- Closes the rear of a ball screw's thrust block and holds the bearings' outer rings tight, so that the screw has no end play.
- All lengths are measured outward from the housing's rear face.
- Bearing seat: 28 H7. The last outer ring ends 2 mm inside the face, and its end face spans 22.6 to 28 mm diameter.
- Housing: four M3 threads on a 25 mm square, 8 mm deep. Its face reaches 18 mm below the axis and is 34 mm wide from 7.5 mm below the axis downwards.
- A turning collar, 16 mm across, ends 3 mm outside the face. A seal of 16 x 22 x 3 mm must run on it.
- A lock nut follows the collar: 17 mm across at its front, widening at 45° to 22 mm.
- Thrust on this part: up to 2,200 N outward.
- Grease inside, oil mist outside; 5,000 a year.

To clamp the rings for certain, the lid must touch them before it touches the housing. The spigot is therefore 2.5 mm long for a 2 mm recess, and the plate stands 0.5 mm clear. Four M3 screws at 1 Nm press with 6.7 kN, 3.0 times the thrust.

The spigot is 27.95 mm across, an easy fit in the seat. Its 22 mm bore lets it press on the whole end face of the ring. The same bore runs straight through, holds the seal and leaves room for the lock nut's cone.

The plate is 34 mm square, to match the housing's narrow lower part, and 5 mm thick. Counterbores 3 mm deep sink the M3 heads flush.

It is milled from C45 flat bar and blackened. Spigot, pressing face and seal seat are cut in one set-up, which keeps the seal true to the bearings and the pressure even round the ring.

The model, in CadQuery:

```python
"""Lid. z = 0 is the plate's inner face, 0.5 mm outside the housing's rear face; +z points into the housing."""

import cadquery as cq

EDGE = 1  # chamfer of outer edges and bores
CROWN_W = 34
BEARING_W = 8
SEAT_DEPTH = 18
LID_T, LID_GAP, SPIGOT_D = 5, 0.5, 27.95
SPIGOT_L = SEAT_DEPTH - 2 * BEARING_W + LID_GAP
LID_SPAN = 25
LID_HOLE = 3.4
LID_CBORE = 6
LID_SINK = 3
LID_HOLES = [(x * LID_SPAN / 2, y * LID_SPAN / 2) for x in (-1, 1) for y in (-1, 1)]
SEAL_D = 22

lid = (
    cq.Workplane("XY")
    .rect(CROWN_W, CROWN_W)
    .extrude(-LID_T)
    .edges("|Z")
    .chamfer(EDGE)
    .faces("<Z")
    .edges()
    .chamfer(EDGE)
    .faces(">Z")
    .workplane(origin=(0, 0, 0))
    .circle(SPIGOT_D / 2)
    .extrude(SPIGOT_L)
    .faces("<Z")
    .workplane(origin=(0, 0, 0))
    .cskHole(SEAL_D, SEAL_D + 2 * EDGE, 90)
    .faces("<Z")
    .workplane(origin=(0, 0, 0))
    .pushPoints(LID_HOLES)
    .cboreHole(LID_HOLE, LID_CBORE, LID_SINK)
)

result = lid
```
